This is the lower left beam of the tail half of a conveyor boom, 300 a year, outdoors. Measure y from its tail end, z from its underside, x outward from its flat inner face, which the cross members meet. It ends at a joint plate at y 4,992. Posts 40 mm square stand on top at z 80, x 20; the one at y 4,400 brings an estimated 710 N m, which a 5 mm plate, welded to the inner faces of post and beam and reaching 40 mm down the beam, leads into the web. Two upright M12 countershaft bolts cross it at x 20, y 813 and 934, and shift by -6 to +24. An M8 castor bolt, 15 mm over its head, drops into the plate beneath at x 20.5, y 58. Outside come an M6 guard bolt at y 775, z 24, and at z 52 an M6 earth bolt at y 3,310 and M5 cable clips at y 1,420, 1,640, 2,030, 2,420, 2,810, 3,200, 4,010 and 4,190.

A straight beam of nearly 5 m, with bolts through it at set places, suits S235 channel, 80 × 40 × 4 mm. It is sawn to 4,992 mm, then slotted, drilled and tapped.

The channel's back is the flat inner face. Its flanges point outward, so the cables lie inside the section and the castor bolt goes in through the open side. An 18 mm hole in the lower flange then lets that bolt's 15 mm head pass.

The section modulus is 14.7 cm³, so the post's moment gives at most 710 / 14.7 = 48 MPa.

For the countershaft, two slots 13.5 mm wide, with 30 mm between end centres, go through both flanges in line. The bolts can thus stay upright as they shift.

The web has a tapped M6 hole for the guard, a 6.6 mm hole for the earth bolt and eight 5.5 mm holes for the clips.

The part in build123d (millimetres):

```python
"""Left tail chord. Outward is -x here, so the brief's x has its sign changed; y and z are the brief's."""

import math
from build123d import *

SIDES = (1, -1)
BOOM_L = 10000
CHORD_H, CHORD_W, CHORD_T = 80, 40, 4  # even flanges without root radii
CHORD_IN = 322  # back of the web
CHORD_OUT = CHORD_IN + CHORD_W
SIDE_X = CHORD_IN + CHORD_W / 2
RAIL_D = 48
RAIL_OUT = SIDE_X + RAIL_D / 2
SPLICE_T = 8
HALF_L = BOOM_L / 2 - SPLICE_T
POST_PITCH = 1100
POST_YS = [POST_PITCH * k for k in range(1, 5)] + [BOOM_L - POST_PITCH * k for k in range(4, 0, -1)]
FOOT_X, FOOT_Y = 378, 16
FOOT_BOLTS = [(x, y) for x in (-35.5, 35.5) for y in (-42, 42)]
CASTOR_WAY_D = 18
BLOCK_H = 42.9
BLOCK_BOLTS = 121
SOLE_T = 5
COUNTER_SLOT = (-6, 24)
SLIDE_H = 16
SLIDE_TOP = CHORD_H + SLIDE_H
DRUM_Y = 214
DRUM_Z = SLIDE_TOP + BLOCK_H
SECOND_D = 95
LARGE_D = 315
SECOND_BELT = 1982
COUNTER_Z = CHORD_H + SOLE_T + BLOCK_H
HANGER_YS = (1465, 1890)
RIGHT_GUARD = ((882, 108), 172, (66, 154, 171, 232), (1728, -215), (1803, -122))
LEFT_GUARD = ((206, 150), 186, (108, 154, 268), (965, 72), (965, 172))
GUARD_X = 375  # their open edges
TAB_LAP = 55
STAND_T = 10
STAND_HOLE_Z = 68
RAIL_LUG_T = 8
P_CLIPS = {"Large": ((12, 13.5, 5.9, 289), (3200, 2810, 2420, 2030, 1640, 4010, 4190)), "Small": ((6, 11.5, 4, 275), (1420,))}
P_CLIP_Z = 52
BOND_Y = 3310
METRIC = {4: (7, 2.8, 3.2, 4.3, 9, 0.8, 4.5), 5: (8, 3.5, 4.7, 5.3, 10, 1, 5.5), 6: (10, 4, 5.2, 6.4, 12, 1.6, 6.6), 8: (13, 5.3, 6.8, 8.4, 16, 1.6, 9),
          10: (16, 6.4, 8.4, 10.5, 20, 2, 11), 12: (18, 7.5, 10.8, 13, 24, 2.5, 13.5), 16: (24, 10, 14.8, 17, 30, 3, 17.5), 20: (30, 12.5, 18, 21, 37, 3, 22)}
NUT_H = {d: row[2] for d, row in METRIC.items()}
CLEAR = {d: row[6] for d, row in METRIC.items()}
ON = (Align.CENTER, Align.CENTER, Align.MIN)


def sin(angle):
    return math.sin(math.radians(angle))


def cos(angle):
    return math.cos(math.radians(angle))


def heading(start, end):
    return math.degrees(math.atan2(end[1] - start[1], end[0] - start[0]))


def polar(centre, radius, angle):
    return (centre[0] + radius * cos(angle), centre[1] + radius * sin(angle))


def belt_centres(length, large, small):
    spare = length - math.pi * (large + small) / 2
    return (spare + math.sqrt(spare**2 - 2 * (large - small) ** 2)) / 4


COUNTER_Y = DRUM_Y + math.sqrt(belt_centres(SECOND_BELT, LARGE_D, SECOND_D) ** 2 - (DRUM_Z - COUNTER_Z) ** 2)


def make_head_chord():
    with BuildPart() as chord:
        with BuildSketch(Plane.XZ):
            Rectangle(CHORD_W, CHORD_H, align=Align.MIN)
            with Locations((CHORD_T, CHORD_T)):
                Rectangle(CHORD_W, CHORD_H - 2 * CHORD_T, align=Align.MIN, mode=Mode.SUBTRACT)
        extrude(amount=-HALF_L)
    return chord.part


COUNTER_SLOT_L, COUNTER_SLOT_YS = COUNTER_SLOT[1] - COUNTER_SLOT[0], [(sum(COUNTER_SLOT) + s * BLOCK_BOLTS) / 2 for s in SIDES]
COUNTER_BOLTS = [(CHORD_W / 2, COUNTER_Y + y) for y in COUNTER_SLOT_YS]
CASTOR_BOLT_WAY = (FOOT_X + FOOT_BOLTS[1][0] - CHORD_IN, FOOT_Y + FOOT_BOLTS[1][1])


def tail_chord(tab):
    with BuildPart() as chord:
        add(make_head_chord())
        with BuildSketch():  # for the countershaft's bolts
            with Locations(*COUNTER_BOLTS):
                SlotCenterToCenter(COUNTER_SLOT_L, CLEAR[12], rotation=90)
        extrude(amount=CHORD_H, mode=Mode.SUBTRACT)
        with Locations(CASTOR_BOLT_WAY):  # lets a castor bolt in
            Cylinder(CASTOR_WAY_D / 2, CHORD_T, align=ON, mode=Mode.SUBTRACT)
        with Locations(Pos(0, *TABS[tab]["hole"]) * Rot(0, 90, 0)):  # tapped M6 for the guard
            Cylinder(3, CHORD_T, align=ON, mode=Mode.SUBTRACT)
    return chord.part


CLIP_YS = [y for _, ys in P_CLIPS.values() for y in ys]
WIRING_HOLES = [(CLEAR[6], BOND_Y)] + [(CLEAR[5], y) for y in CLIP_YS]


def guard_corners(guard):
    """Lower end of the nose, lower and upper corner of the small end, upper end of the nose."""
    centre, radius, (first, *_, last), lower, upper = guard
    return [polar(centre, radius, last), lower, upper, polar(centre, radius, first)]


def tab_on(guard, side, upper, wall_x, y, z):
    """A tab that lies on a guard's upper or lower strip and is bolted to the frame at wall_x, y, z."""
    corners = guard_corners(guard)
    start, end = (corners[3], corners[2]) if upper else (corners[1], corners[0])
    slope = heading(start, end)
    rise = (z - start[1]) * cos(slope) - (y - start[0]) * sin(slope)
    reach = GUARD_X + TAB_LAP - wall_x
    return {"side": side, "wall": wall_x, "hole": (y, z), "upper": upper, "slope": slope, "rise": rise, "reach": reach}


NUT_TABS = {"Post tab": tab_on(RIGHT_GUARD, 1, True, CHORD_OUT + NUT_H[6], POST_YS[0], 248),
            "Right chord tab": tab_on(RIGHT_GUARD, 1, True, CHORD_IN + CHORD_T + NUT_H[6], 1455, 58),
            "Left chord tab": tab_on(LEFT_GUARD, -1, False, CHORD_IN + CHORD_T + NUT_H[6], 775, 24)}
STAND_TABS = {"Right nose tab": tab_on(RIGHT_GUARD, 1, False, CHORD_OUT, 885, -STAND_HOLE_Z),
              "Hanger tab": tab_on(RIGHT_GUARD, 1, False, CHORD_OUT + STAND_T, HANGER_YS[0] + STAND_HOLE_Z - CHORD_H / 2, -188),
              "Left nose tab": tab_on(LEFT_GUARD, -1, False, CHORD_OUT, 290, -STAND_HOLE_Z)}
TABS = NUT_TABS | STAND_TABS | {"Rail tab": tab_on(LEFT_GUARD, -1, True, RAIL_OUT + RAIL_LUG_T, 375, 305)}

with BuildPart() as chord:
    mirror(tail_chord("Left chord tab"), about=Plane.YZ)
    for d, y in WIRING_HOLES:  # for the earth strap, whose seat stays bare, and the cable clips
        with Locations(Pos(0, y, P_CLIP_Z) * Rot(0, -90, 0)):
            Cylinder(d / 2, CHORD_T, align=ON, mode=Mode.SUBTRACT)

result = chord.part
```
